Blocks between a treadmill's platform and its steel frame soften each footfall.

- Below: a flat seat 25.4 mm wide, running along the deck, with a 15 mm hole round each screw. Above: the flat underside of the platform.
- With the fixing screws tight, the space between the two is 17.3 mm.
- An 8 mm shoulder screw passes upright through the middle of each block. The platform slides on it and must not rattle when unloaded.
- Foot rails fixed on the platform sink with it. At the rear they have 3 mm of room above the deck's end cap, at the front only 1 mm above the side covers.
- A heavy runner puts up to 1.7 kN on one block, some 160 times a minute.
- Indoors, 0 to 40 °C.
- 80,000 a year.

The block has to spring back quickly thousands of times in a session without heating up, which suits natural rubber.

Its free height is 18 mm in a 17.3 mm space. The screw therefore squeezes it by 0.7 mm, and this preload keeps the platform quiet when nobody stands on it.

The seat limits the width, so I use 25 mm across and gain area lengthwise, 50 mm. Less the seat's 15 mm hole that leaves about 1050 mm² to bear on, and 1.7 kN presses with 1.6 MPa. The block's own hole is 9 mm, so the rubber can bulge a little without gripping the 8 mm shoulder.

The sides taper by 1 degree and the corners have a 5 mm radius, so the block leaves a simple two-part compression mould with many cavities. The rubber's hardness sets the feel, and I leave it to be settled by test. It also sets how far the platform sinks. Under 1.7 kN even a hard grade, 70 Shore A, gives about 2 mm beyond the preload, and the foot rails have only 1 mm at the front. The side covers must therefore end 10 mm sooner there before the deck is made. At the rear the rails have 3 mm, so the test starts at 70 Shore A, and a softer grade will do only if the rails stay clear of the end cap.

The model, in CadQuery:

```python
"""Cushion."""

import cadquery as cq

CUSHION_HIGH = 18

outline = cq.Sketch().rect(25, 50).vertices().fillet(5)

cushion = (
    cq.Workplane("XY")
    .placeSketch(outline)
    .extrude(CUSHION_HIGH, taper=1)
    .faces(">Z")
    .workplane(origin=(0, 0, CUSHION_HIGH))
    .hole(9)
)

result = cushion
```
